- A bolt crosses a hollow steel tie, 100 high with 6 mm walls, and clamps it down on a frame. This part keeps the tie from being crushed.
- Bolt: M10, class 8.8, tightened to about 27 kN, with a washer 20 outside and 10.5 inside.
- A second bolt stands 30 away.
- The tie steadies a tall column, which has to be set parallel to a wall before tightening: 1.5 mm of movement in every direction.
- Painted frame, indoors.
- 80 a year.

A plain tube, 14 bore, 22 outside and 100 long, is welded in flush with both faces of the tie, so the clamping force goes through it and not into the tie's walls.

The bore is wide on purpose: 2 mm of play around an M10 bolt lets the column be set before tightening. The washer still rests on a ring from 14 to 20, 160 mm², at 169 MPa. The sleeve's own 226 mm² carries 27 kN at 119 MPa. Both are below the yield of S235.

At 22 outside, 8 mm remains between the two sleeves for welding. Sawing round tube to length is all the work it needs; paint comes with the frame.

The model, in FreeCAD:

```python
"""Tie sleeve. Its wide bore lets the column be set parallel to the wall."""

import FreeCAD as App
import Part
from FreeCAD import Vector

BEAM = (80, 100, 6)
TIE_SLEEVE = (14, 22, BEAM[1])


def ring(bore, outside, z0, z1):
    base = Vector(0, 0, z0)
    body = Part.makeCylinder(outside / 2, z1 - z0, base)
    return body.cut(Part.makeCylinder(bore / 2, z1 - z0, base))


def sleeve(bore, outside, length):
    return ring(bore, outside, 0, length)


result = sleeve(*TIE_SLEEVE)
Part.show(result)
```
